This is the black front cover of a bench coater. It dresses the steel front and carries the touch panel and a USB socket. We make 30 a year, so an expensive tool won't pay.

Datum: the steel's sharp brow at mid width; x across, y up the slope, z outward, mm. The steel is 510 wide. It folds back 66° at the brow and under by 54° at y=-200, both R18.

Touch panel: frame 191x144x6, body 179x132, centre (-75.5,-105), steel window 207x160. Socket: flange 26x31, body Ø23.6, M2.5 screws at (-9.5,12) and (9.5,-12) from its centre (93,-138), steel window 48x53.

Three glued-in fixing strips stand on the steel, 156 long, 12 wide and 8.5 high, narrowing to 2.4 on top. Their centres are (-197.5,-100), (46.5,-100) and (168,-100), the last turned -12°. Users press the panel all day.

At 30 a year I vacuum form it from black ABS over one raised tool, then trim the edge and openings on a router. An injection mould would cost far more than the parts.

The sheet is drawn 2.5 mm thick and lies on the steel. Ridges rise to 11 mm, which leaves exactly the 8.5 mm that the fixing strips need inside them, so none of the cover's own screws shows in front.

The touch panel sits in a recess whose floor is 3.3 mm behind the steel's face. Its 6 mm frame then ends only 0.2 mm above the surrounding sheet. The recess is 2 mm larger than the frame all round, and its walls have 10° of draft so that the part leaves the tool. The floor is cut 180 x 133 mm for the panel's body. The socket gets a recess at the same depth, with a Ø24 hole.

The cover is 460 mm wide, which leaves 25 mm of case at each side, and it wraps over the brow and under the nose.

The model, in build123d:

```python
"""Fascia. Formed over fascia_form(FASCIA_WALL) and trimmed square to the slope."""

import math
from build123d import *

def sin(degrees):
    return math.sin(math.radians(degrees))


def cos(degrees):
    return math.cos(math.radians(degrees))


def tan(degrees):
    return math.tan(math.radians(degrees))


def polar(radius, angle, centre=(0, 0)):
    return (centre[0] + radius * cos(angle), centre[1] + radius * sin(angle))


def corners(width, height, centre=(0, 0)):
    return [(centre[0] + i * width / 2, centre[1] + j * height / 2) for i, j in ((-1, -1), (1, -1), (1, 1), (-1, 1))]


CLEAR = {2.5: 2.9, 3: 3.4, 4: 4.5, 5: 5.5, 6: 6.6, 8: 9, 10: 11}
SLOPE, SLOPE_L, CHIN, CASE_R = 24, 200, 30, 18  # the front leans back, the chin under it forward
FASCIA_W, FASCIA_WALL, FASCIA_RISE, FASCIA_R = 460, 2.5, 11, 13
FASCIA_BACK, FASCIA_DOWN = 44, 48  # how far it wraps over the top and down the chin
BROW_NOTCHES = [(-260, -205), (54, 152)]
BAND_TOP, CHIN_RISE, RIB_DOWN, FLANK_RUN, RAMP = 11, 9, 17, 12, 50
PANEL_AT = (-75.5, -105)
PANEL_CUT = (180, 133)
PANEL_SEAT = -3.3
DISH, DISH_RUN, PANEL_POCKET, POCKET_DRAFT, PANEL_CUT_R = (240, 194), 19, (195, 148), 10, 3.5
USB_AT, USB_POCKET, USB_SEAT, USB_D, USB_SCREWS = (93, -138), (36, 41), PANEL_SEAT, 24, [(-9.5, 12), (9.5, -12)]
POCKETS = [(PANEL_POCKET, PANEL_AT, PANEL_SEAT, 5), (USB_POCKET, USB_AT, USB_SEAT, 7)]  # size, middle, floor, corner
POCKET_WALL = 2.7  # the sheet thins less on their floors
UP = (0, 0, 1)
RIGHT = (1, 0, 0)
STANDING = (Align.CENTER, Align.CENTER, Align.MIN)


def outline(points, plane=Plane.XY):
    """A polygon on a plane; a third number rounds that corner."""
    plain = [p[:2] for p in points]
    clockwise = sum(a[0] * b[1] - a[1] * b[0] for a, b in zip(plain, plain[1:] + plain[:1])) < 0
    with BuildSketch(plane) as sketch:
        Polygon(*(plain[::-1] if clockwise else plain), align=None)
        for u, v, radius in (p for p in points if len(p) == 3 and p[2]):
            fillet(sketch.vertices().sort_by_distance((u, v, 0))[0], radius)
    return sketch.sketch


def rounded(points, radius):
    return [(*p, radius) for p in points]


def holes(d, points, z0, z1):
    with Locations(*[(x, y, z0) for x, y in points]):
        Cylinder(d / 2, z1 - z0, align=STANDING, mode=Mode.SUBTRACT)


def block(width, depth, z0, z1, at=(0, 0), radius=0, mode=Mode.ADD):
    extrude(outline(rounded(corners(width, depth, at), radius), Plane.XY.offset(z0)), z1 - z0, mode=mode)


def on_top(back, out):
    """A point so far behind the brow and above the case's top, as the fascia's (y, z)."""
    return (back * sin(SLOPE) + out * cos(SLOPE), out * sin(SLOPE) - back * cos(SLOPE))


def on_chin(down, out):
    """A point so far under the nose and outside the chin, as the fascia's (y, z)."""
    fold = SLOPE + CHIN
    return (-SLOPE_L - down * cos(fold) - out * sin(fold), out * cos(fold) - down * sin(fold))


def brow_point(top, face):
    return ((top - face * sin(SLOPE)) / cos(SLOPE), face)


def nose_point(face, chin):
    return (-SLOPE_L - (chin - face * cos(SLOPE + CHIN)) / sin(SLOPE + CHIN), face)


FASCIA_TOP, FASCIA_BOTTOM = on_top(FASCIA_BACK, 0)[0], on_chin(FASCIA_DOWN, 0)[0]
FASCIA_TRIM = [(-FASCIA_W / 2, FASCIA_TOP), (-FASCIA_W / 2, FASCIA_BOTTOM, 11), (FASCIA_W / 2, FASCIA_BOTTOM, 11), (FASCIA_W / 2, FASCIA_TOP)]


def scoop(rim, run, under, blend=False):
    """The room of a recess whose flank rolls off the rim and falls to the fascia's ground; blend: it runs out into the ground too."""
    depth, edge, sections = FASCIA_RISE - FASCIA_WALL, outline(rim).face().outer_wire(), []
    for u, beyond in ((-0.1, 0.2), (0.1, 0), (0.3, 0), (0.5, 0), (0.7, 0), (0.9, 0), (1.1, -0.2)):
        fall, slope = (0.3 * u + 0.7 * u * u * (3 - 2 * u), 0.3 + 4.2 * u * (1 - u)) if blend else (0.2 * u + 0.8 * u * u, 0.2 + 1.6 * u)
        lean = math.atan(depth / run * slope)
        level = FASCIA_RISE - depth * fall - under * math.cos(lean)
        sections.append(edge.offset_2d(under * math.sin(lean) - run * u).moved(Location((0, 0, level + beyond))))
    return Solid.make_loft(sections).fuse(Solid.extrude(Face(sections[-1]), (0, 0, -40)), Solid.extrude(Face(sections[0]), (0, 0, 5)))


def side_ramp(brow_x, nose_x, chin_x, way, under):
    """What lies beyond a flank that runs down the slope and on under the nose, to the right (1) or left (-1)."""
    fold = SLOPE + CHIN
    legs = [((brow_x, 0, FASCIA_RISE), Vector(UP)), ((chin_x, *on_chin(FASCIA_DOWN, CHIN_RISE)), Vector(0, -sin(fold), cos(fold)))]
    nose, rooms = Vector(nose_x, *nose_point(FASCIA_RISE, CHIN_RISE)), []
    edge = polar(under / cos((RAMP - 8) / 2), 270 - (RAMP + 8) / 2)
    start, foot = polar(10, 172, edge), polar(30, -RAMP, edge)
    for end, out in legs:
        side = (Vector(end) - nose).cross(out).normalized()
        side *= math.copysign(1, side.X * way)
        section = outline([start, (*edge, 6 - under), foot, (120, foot[1]), (120, 20), (start[0], 20)], Plane(nose, side, side.cross(out)))
        rooms.append(extrude(section, 260, both=True, mode=Mode.PRIVATE))
    return rooms


def fascia_form(under):
    """The body that the fascia's face bounds, or the face that lies so far under it."""
    ground, rise, chin, band = (h - under for h in (FASCIA_WALL, FASCIA_RISE, CHIN_RISE, BAND_TOP))
    half, radius, hidden = FASCIA_W / 2 + 10, FASCIA_R - under, ground - 0.5
    nose = (*nose_point(rise, chin), radius)
    top_section = Plane((0, *on_top(FASCIA_BACK, 0)), RIGHT, (0, *on_top(-1, 0)))
    chin_section = Plane((0, *on_chin(8, 0)), RIGHT, (0, -cos(SLOPE + CHIN), -sin(SLOPE + CHIN)))
    with BuildPart() as crown:  # the slanting band runs on over the brow
        section = [on_top(34 - under / 4, -14), on_top(34 - under / 4, hidden), (*on_top(16 - under / 4, band), radius + 9),
                   (*brow_point(band, rise), radius + 9), (-30, rise)]
        extrude(outline(section, Plane.YZ), half)
        flanks = [(132 + under / 3, hidden - 14), (168 + under / 3, band + 2), (half, band + 2), (half, hidden - 14)]
        extrude(outline(flanks, top_section), 80, mode=Mode.INTERSECT)
    with BuildPart() as heel:  # and down the chin
        section = [on_chin(6, -6), on_chin(6, chin), (*on_chin(FASCIA_DOWN - 14, chin), 10), on_chin(FASCIA_DOWN - 3, hidden), on_chin(FASCIA_DOWN - 3, -6)]
        extrude(outline(section, Plane.YZ), half)
        extrude(outline([(100, hidden - 2), (122, chin + 2), (half, chin + 2), (half, hidden - 2)], chin_section), 50, mode=Mode.INTERSECT)
    with BuildPart() as relief:
        section = [on_top(20, -8), on_top(20, hidden), (*brow_point(hidden, rise), radius), nose,
                   (*on_chin(RIB_DOWN, chin), 10), on_chin(RIB_DOWN + 11, hidden), on_chin(RIB_DOWN + 11, -8)]
        extrude(outline(section, Plane.YZ), half, both=True)
        add([crown.part, heel.part])
        add(scoop(rounded(corners(*DISH, PANEL_AT), 28), DISH_RUN, under, True), mode=Mode.SUBTRACT)
        add(scoop([(-300, 80, 22), (-300, -188, 22), (-201, -188, 17), (-201, 80, 22)], FLANK_RUN, under), mode=Mode.SUBTRACT)
        add(scoop([(50, 80, 22), (50, -188, 17), (121, -188, 30), (176, 80, 22)], FLANK_RUN, under), mode=Mode.SUBTRACT)
        for left, right in BROW_NOTCHES:  # both scoops open out over the brow
            notch = [(left - under / 3, hidden + 0.5), (left + 12 - under / 3, hidden - 8), (right - 12 + under / 3, hidden - 8), (right + under / 3, hidden + 0.5)]
            extrude(outline(notch, top_section), 80, mode=Mode.SUBTRACT)
        shoulder = [(209 - under / 2, band + 2), (236 - under / 2, hidden - 14), (half + 1, hidden - 14), (half + 1, band + 2)]
        extrude(outline(shoulder, top_section), 80, mode=Mode.SUBTRACT)
        for room in side_ramp(215, 170, 182, 1, under) + side_ramp(-218, -219, -218, -1, under):
            add(room, mode=Mode.SUBTRACT)
    with BuildPart() as form:
        section = [on_top(70, ground), (*brow_point(ground, ground), CASE_R + ground), (*nose_point(ground, ground), CASE_R + ground), on_chin(80, ground)]
        extrude(outline(section, Plane.YZ), half + 5, both=True)
        add(relief.part)
        for (width, height), centre, seat, corner in POCKETS:
            grow = under * tan(45 - POCKET_DRAFT / 2)
            floor = outline(rounded(corners(width + 2 * grow, height + 2 * grow, centre), corner + grow), Plane.XY.offset(seat - under * POCKET_WALL / FASCIA_WALL))
            extrude(floor, FASCIA_WALL - seat + 1, taper=-POCKET_DRAFT, mode=Mode.SUBTRACT)
            if ground:
                rim, foot = (form.edges(Select.LAST).filter_by(lambda e: abs(e.center().Z - z) < 1e-3) for z in (ground, seat))
                fillet(rim, ground)
                fillet(foot, 1)
    return form.part


with BuildPart() as fascia:
    add(fascia_form(0))
    extrude(outline(FASCIA_TRIM), 50, both=True, mode=Mode.INTERSECT)
    add(fascia_form(FASCIA_WALL), mode=Mode.SUBTRACT)
    block(*PANEL_CUT, -10, 0, PANEL_AT, PANEL_CUT_R, Mode.SUBTRACT)
    holes(USB_D, [USB_AT], -10, 0)
    holes(CLEAR[2.5], [(USB_AT[0] + x, USB_AT[1] + y) for x, y in USB_SCREWS], -10, 0)

result = fascia.part
```
